- Reaches round a spindle housing from its support, to press a force sensor against the housing and to hold stop screws on both sides.
- Datum: spindle axis; z = 0 on the support's top, which begins at x 95.
- Support: M12 threads at (120, ±30) and (225, ±55); 10 mm dowels at (120, 0) and (225, 0).
- Housing at this level: barrel 116 across, with flat faces at y ±75 as far as x ±42.
- Sensor: on the face y -75 at x 0, z 12.5; 18 long, with a 3 mm pilot in the housing. It must come out sideways, toward -x, with the housing in place.
- An M16x1.5 screw presses it; M10 stops act at x 34, z 12.5, from both sides.
- Load 3 kN steady, with up to 1 kN alternating on top. The less it gives, the more of the force the sensor reads.
- A flange of radius 70 turns at z 37.
- Four cable mounts, M4, on top. 60 a year.

Stiffness decides. I mill a fork from 25 mm steel plate, whose mid-plane then lies at the sensor's height, so the force doesn't twist it. It stays 12 mm below the turning flange.

Each prong is 52 wide, from y 98 to 150, and stands out 72 mm from its root to the sensor. Under 4 kN the prong alone bends by 4000 x 72³ / (3 x 206 000 x 25 x 52³ / 12) = 0.008 mm, and as it is so short, shear adds 1.2 x 4000 x 72 / (79 000 x 25 x 52) = 0.003 mm; the plate behind it gives as well. The 52 also gives the preload screw a long thread.

The inner faces at 98 leave 5 mm behind the sensor. With the screw backed off, it clears its 3 mm pilot and slides out past the prong's end at x -20. The throat, at x 72, clears the barrel by 14, with corners of radius 30 where the prongs bend.

Behind, the plate narrows to 170 over the support. One reamed hole and one slot fit the dowels; the screws pass through 13.5 holes.

The model, in FreeCAD:

```python
"""Sensor yoke."""

import FreeCAD as App
import Part
from FreeCAD import Vector

X, Y, Z = Vector(1, 0, 0), Vector(0, 1, 0), Vector(0, 0, 1)
PITCH = {3: 0.5, 4: 0.7, 5: 0.8, 6: 1, 8: 1.25, 10: 1.5, 12: 1.75, 16: 2}  # ISO 261 coarse
CLEAR = {3: 3.4, 4: 4.5, 5: 5.5, 6: 6.6, 8: 9, 10: 11, 12: 13.5}  # ISO 273 medium
POINT = 0.3  # height of a 118 degree drill point, in diameters


def grid(us, vs):
    return [Vector(u, v, 0) for u in us for v in vs]


HOUSING_D = 116
LEAF_FREE = 70
BAR_W = 50
LEAF_SPAN = LEAF_FREE + BAR_W
YOKE_T, YOKE_TAP = 25, 10
YOKE_IN, YOKE_OUT, YOKE_TIP = 98, 150, -20  # faces and ends of its prongs
YOKE_ROWS, YOKE_HEEL, YOKE_W = (LEAF_SPAN, 225), 245, 170
YOKE_SCREWS, YOKE_DOWELS = grid(YOKE_ROWS[:1], (-30, 30)) + grid(YOKE_ROWS[1:], (-55, 55)), grid(YOKE_ROWS, [0])
DOWEL_D = 10
DOWEL_EYE, DOWEL_FLOAT = DOWEL_D + 0.03, 4  # the yoke slips over its two dowels with a hole and a slot, which is this much longer
UPRIGHT_FACE = LEAF_SPAN - BAR_W / 2
PRELOAD_D = 16
STOP_X = 34
SADDLE_SCREW = 11.5
SADDLES = {
    "prong": (Vector(6, 8 - YOKE_OUT, YOKE_T), X),
    "yoke 1": (Vector(105, -105, YOKE_T), App.Rotation(Z, 40).multVec(X)),
    **{f"yoke {n}": (Vector(176, y, YOKE_T), Y) for n, y in enumerate((-15, 65), 2)},
}


def upright_edges(shape):
    return [e for e in shape.Edges if e.BoundBox.ZLength > YOKE_T / 2]


def span(u0, u1, v0, v1, radius):
    """A rectangle by its edges."""
    block = Part.makeBox(u1 - u0, v1 - v0, YOKE_T, Vector(u0, v0, 0))
    return block.makeFillet(radius, upright_edges(block))


def symmetric(half):
    """An outline from its right half."""
    return [*half, *[(-u, v) for u, v in reversed(half)]]


def drill(point, way, d, depth):
    return Part.makeCylinder(d / 2, depth, point, way)


def tap(point, way, d, depth):
    """Blind tapped holes; the core drill goes three pitches further."""
    pitch = PITCH[d]
    core, end = (d - pitch) / 2, depth + 3 * pitch
    thread = Part.makeCylinder(d / 2, depth, point, way)
    drilled = Part.makeCylinder(core, end - depth, point + way * depth, way)
    tip = Part.makeCone(core, 0, 2 * POINT * core, point + way * end, way)
    return thread.fuse([drilled, tip])


def dowel_eyes(first, second):
    """A hole for one dowel, and for the other a slot in line with the two."""
    r = DOWEL_EYE / 2
    along = (second - first).normalize()
    side = Z.cross(along) * r
    a, b = second - along * (DOWEL_FLOAT / 2), second + along * (DOWEL_FLOAT / 2)
    slot = Part.Wire([
        Part.LineSegment(a + side, b + side).toShape(),
        Part.Arc(b + side, b + along * r, b - side).toShape(),
        Part.LineSegment(b - side, a - side).toShape(),
        Part.Arc(a - side, a - along * r, a + side).toShape(),
    ])
    return [drill(first, Z, DOWEL_EYE, YOKE_T), Part.Face(slot).extrude(Z * YOKE_T)]


def saddle_holes(depth):
    """The M4 holes for the saddles: point, way, size, depth."""
    return [(at + along * SADDLE_SCREW, -Z, 4, depth) for at, along in SADDLES.values()]


throat, waist, heel = HOUSING_D / 2 + 14, UPRIGHT_FACE + BAR_W, YOKE_HEEL
outline = [Vector(x, y, 0) for y, x in symmetric([(YOKE_OUT, YOKE_TIP), (YOKE_OUT, UPRIGHT_FACE), (YOKE_W / 2, waist), (YOKE_W / 2, heel)])]
yoke = Part.Face(Part.makePolygon(outline + outline[:1])).extrude(Z * YOKE_T)
yoke = yoke.makeFillet(30, [e for e in upright_edges(yoke) if abs(e.CenterOfMass.x - waist) < 1])
yoke = yoke.makeFillet(6, [e for e in upright_edges(yoke) if e.CenterOfMass.x < UPRIGHT_FACE + 1 or e.CenterOfMass.x > heel - 1])
yoke = yoke.cut(span(-heel, throat, -YOKE_IN, YOKE_IN, 30))

holes = [drill(p, Z, CLEAR[12], YOKE_T) for p in YOKE_SCREWS]
holes += dowel_eyes(*YOKE_DOWELS)
holes.append(drill(Vector(0, -YOKE_OUT, YOKE_T / 2), Y, PRELOAD_D, YOKE_OUT - YOKE_IN))
holes.append(drill(Vector(STOP_X, -YOKE_OUT, YOKE_T / 2), Y, 10, 2 * YOKE_OUT))
holes += [tap(*hole) for hole in saddle_holes(YOKE_TAP)]

result = yoke.cut(holes)
Part.show(result)
```
